In a drone's propeller two like parts, one above and one below, hold a pair of swinging blades. The lower one centres on a 9.9 mm shaft end, and both are clamped on a 30 mm round spacer by four M3 screws at 11.5 mm radius, 45° off the blades' line. The blades pivot 32 mm to either side of the centre on steel bushes. Each bush ends in a shoulder with a 6.95 mm spigot, 2.8 mm long, and an M5 screw in the spigot must draw the part tight on the shoulder. Thrust washers of 20 mm diameter need backing round each pivot. At 4,000 rpm a blade pulls outward with 2 kN, shared by the two parts, and the motor's torque reaches 6 N·m. They work in spray and grit. 24,000 are needed a year.

Everything here lies in one plane, and 24,000 a year is a number for a press. I pierce and blank the part in one stroke of a compound die, from 6061-T6, so that the pivot holes and the centre keep their places from piece to piece. Tumbling takes off the burr, and it is anodised.

The thickness is 3 mm, 0.2 mm more than the spigot is long, so the M5 screw pulls on the plate and not on the spigot's end. The ends are 12 mm in radius and back the whole washer. Beside the 7 mm pivot hole 17 × 3 = 51 mm² remain, and 1 kN makes 20 MPa there.

The middle has a radius of 15 mm, like the spacer, and straight flanks join it to the ends. The centre hole is 10 mm and the screw holes 3.2 mm. There are also two slots of 11 × 6 mm between the centre and the pivots.

The part in build123d (millimetres):

```python
"""Hub plate."""

import math
from build123d import *

def sin(degrees):
    return math.sin(math.radians(degrees))


def cos(degrees):
    return math.cos(math.radians(degrees))


def polar(radius, degrees):
    return radius * cos(degrees), radius * sin(degrees)


def corners(x, y):
    return [(x, y), (-x, y), (-x, -y), (x, -y)]


PILOT_D = 10
PIVOT_R, HUB_END_R, HUB_MID_R, HUB_T = 32, 12, 15, 3
HUB_SCREWS = [polar(11.5, a) for a in (45, 135, 225, 315)]
HUB_SLOT_X, HUB_SLOT = 16.5, (11, 6)
BUSH_SPIGOT = (7, HUB_T - 0.2)


def pierce(holes):
    """Round holes in the open sketch, listed by diameter."""
    for d, places in holes.items():
        with Locations(*places):
            Circle(d / 2, mode=Mode.SUBTRACT)


HUB_HOLES = {PILOT_D: [(0, 0)], 3.2: HUB_SCREWS, BUSH_SPIGOT[0]: [(PIVOT_R, 0), (-PIVOT_R, 0)]}

flank = math.degrees(math.acos((HUB_MID_R - HUB_END_R) / PIVOT_R))  # the sides touch the middle and the end circles
(mx, my), (ex, ey) = polar(HUB_MID_R, flank), polar(HUB_END_R, flank)
with BuildPart() as plate:
    with BuildSketch():
        with BuildLine():
            for s in (1, -1):
                ThreePointArc((-mx, s * my), (0, s * HUB_MID_R), (mx, s * my))
                ThreePointArc((s * (PIVOT_R + ex), ey), (s * (PIVOT_R + HUB_END_R), 0), (s * (PIVOT_R + ex), -ey))
            for sx, sy in corners(1, 1):
                Line((sx * mx, sy * my), (sx * (PIVOT_R + ex), sy * ey))
        make_face()
        pierce(HUB_HOLES)
        with Locations((HUB_SLOT_X, 0), (-HUB_SLOT_X, 0)):
            SlotOverall(*HUB_SLOT, mode=Mode.SUBTRACT)
    extrude(amount=HUB_T)

result = plate.part
```
